- One of a pair of side plates that carry a robot arm's shoulder. The pair turns with the arm; 20 plates a year.
- Datum: the vertical slewing axis at shoulder height; x forward, z up.
- It fixes to the side of a base block that spans x = −62 to 62, z = −110 to −50.
- A fixed round cover, 61 mm in radius, lies 4 mm below the block.
- Shoulder pin: 35 mm, at x = 118, z = 0. Lifting ram's pin: 25 mm, at x = 168, z = −87. Both pins must neither turn nor creep sideways in the plate, and must come out for repair.
- The arm's own side plate sweeps past 18 mm out from the block's face, over the shoulder pin and the ram's pin but never over the block.
- Loads on each plate: 20.3 kN from the ram, either way along it, and up to 2 kN m into the block.

Only 18 mm is free at the two pins, so the cheek is a flat 15.9 mm plate without bosses. I mill it from 7075-T6, which keeps the arm light and holds threads well.

The outline wraps the three places that carry load: a 42 mm radius round the shoulder pin, 30 mm round the ram's pin, and a broad foot on the block. The underside stays level with the block's bottom over the fixed cover, then sweeps down to the lug in a 60 mm hollow instead of a sharp corner.

The ram's pin presses its bore at 20,300 / (25 × 15.9) = 51 MPa. Beside it the lug carries about 49 MPa where a screw hole crosses it.

That hole, and one like it at the shoulder, is M8 and runs in from the plate's edge. A dog-point screw in each locks the pin and backs out for repair.

Four M12 screws clamp the foot. Their 12 mm heads stand out past the 18 mm, but the arm never sweeps there. Two 10 mm dowels keep the two cheeks' bores in line.

CAD program (build123d, mm):

```python
"""Yoke cheek. x and z start from the slewing axis at shoulder height; y = 0 is the middle of the plate, 45.94 mm to the side of that axis."""

import math
from typing import NamedTuple
from build123d import *

Y = Vector(0, 1, 0)
Z = Vector(0, 0, 1)
T16 = 15.88
LEAD = 0.5  # lead-in chamfer
SHOULDER_X = 118
SHOULDER_Z = 675
FORE_GAP = 76  # between the forearm's plates, and between the yoke's cheeks
FORE_OUT = FORE_GAP / 2 + T16
UPPER_IN = FORE_OUT + 2.2  # a bush's flange and play
SHOULDER_PIN = 35
BUSH_WALL = 1.5
SHOULDER_CRANK = (50, -87)
FOOT_Z, FOOT_H = 565, 60


class Ram(NamedTuple):
    """A welded oil cylinder with a bushed cross tube at each end."""
    bore: float
    rod: float
    stroke: float
    closed: float
    pin: float
    base_w: float
    eye_w: float
    ports_turned: float = 0


SHOULDER_RAM = Ram(50, 30, 185, 411, 25, 2 * (UPPER_IN - BUSH_WALL) - 1, FORE_GAP - 1)


def at(point, way=Z, x_dir=None):
    """A place on a face; way points out of it."""
    return Plane(point, x_dir=x_dir, z_dir=way).location


def polar(r, angle, centre=(0, 0)):
    return centre[0] + r * math.cos(math.radians(angle)), centre[1] + r * math.sin(math.radians(angle))


def four(a, b, centre=(0, 0)):
    return [(centre[0] + i * a / 2, centre[1] + j * b / 2) for i, j in ((-1, -1), (1, -1), (1, 1), (-1, 1))]


def closed_face(ends):
    """A face from its corners, each as (start, middle of its arc or None, end), joined by straight lines."""
    edges = []
    for (a, middle, b), (following, _, _) in zip(ends, ends[1:] + ends[:1]):
        if (a - b).length > 1e-6:
            edges.append(Edge.make_three_point_arc(a, middle, b) if middle else Edge.make_line(a, b))
        if (b - following).length > 1e-6:
            edges.append(Edge.make_line(b, following))
    return Face(Wire(edges))


def wrap(*circles):
    """The outline of a band round circles (x, y, radius), anticlockwise; a negative radius makes a hollow corner."""
    normals = []
    for (x0, y0, r0), (x1, y1, r1) in zip(circles, circles[1:] + circles[:1]):
        normals.append(math.atan2(y1 - y0, x1 - x0) - math.acos((r0 - r1) / math.hypot(x1 - x0, y1 - y0)))
    ends = []
    for k, (x, y, r) in enumerate(circles):
        start = normals[k - 1]
        sweep = (normals[k] - start) % math.tau if r > 0 else -((start - normals[k]) % math.tau)
        ends.append(tuple(Vector(x + r * math.cos(start + f * sweep), y + r * math.sin(start + f * sweep)) for f in (0, 0.5, 1)))
    return closed_face(ends)


def along_y(face, y0, y1, mode=Mode.ADD):
    extrude(Plane.XZ.offset(-y0) * face, amount=y1 - y0, dir=Y, mode=mode)


def bore(places, d, depth, lead=0):
    with Locations(*places):
        Cylinder(d / 2, depth, align=(Align.CENTER, Align.CENTER, Align.MAX), mode=Mode.SUBTRACT)
        if lead:
            Cone(d / 2, d / 2 + lead, lead, align=(Align.CENTER, Align.CENTER, Align.MAX), mode=Mode.SUBTRACT)


FOOT_MID = FOOT_Z + FOOT_H / 2 - SHOULDER_Z
CHEEK_HOLES, CHEEK_DOWELS = four(94, 32, (0, FOOT_MID)), [(-30, FOOT_MID), (30, FOOT_MID)]
LUG_AT = (SHOULDER_X + SHOULDER_CRANK[0], SHOULDER_CRANK[1])


def set_screw_place(centre, radius, angle, y):
    """In a plate's edge, pointing at a pin."""
    x, z = polar(radius, angle, centre)
    return at((x, y, z), Vector(x - centre[0], 0, z - centre[1]))


def set_screw_hole(centre, edge, angle, pin, y):
    bore([set_screw_place(centre, edge, angle, y)], 8, edge - pin / 4)
    if edge > pin / 2 + 30:
        bore([set_screw_place(centre, edge, angle, y)], 9, edge - pin / 2 - 18)


YOKE_SET_SCREWS = [((SHOULDER_X, 0), 42, 30, SHOULDER_PIN), (LUG_AT, 30, -20, SHOULDER_RAM.pin)]  # centre, edge, direction, pin

low = FOOT_Z - SHOULDER_Z
with BuildPart() as cheek:
    along_y(wrap((-56, low + 6, 6), (80, low - 60, -60), (*LUG_AT, 30), (SHOULDER_X, 0, 42), (-50, low + FOOT_H - 8, 12)), -T16 / 2, T16 / 2)
    face = lambda points: [at((x, T16 / 2, z), Y) for x, z in points]
    bore(face(CHEEK_HOLES), 13.5, T16)
    bore(face(CHEEK_DOWELS), 10, T16)
    for centre, edge, angle, pin in YOKE_SET_SCREWS:
        bore(face([centre]), pin, T16, LEAD)
        set_screw_hole(centre, edge, angle, pin, 0)

result = cheek.part
```
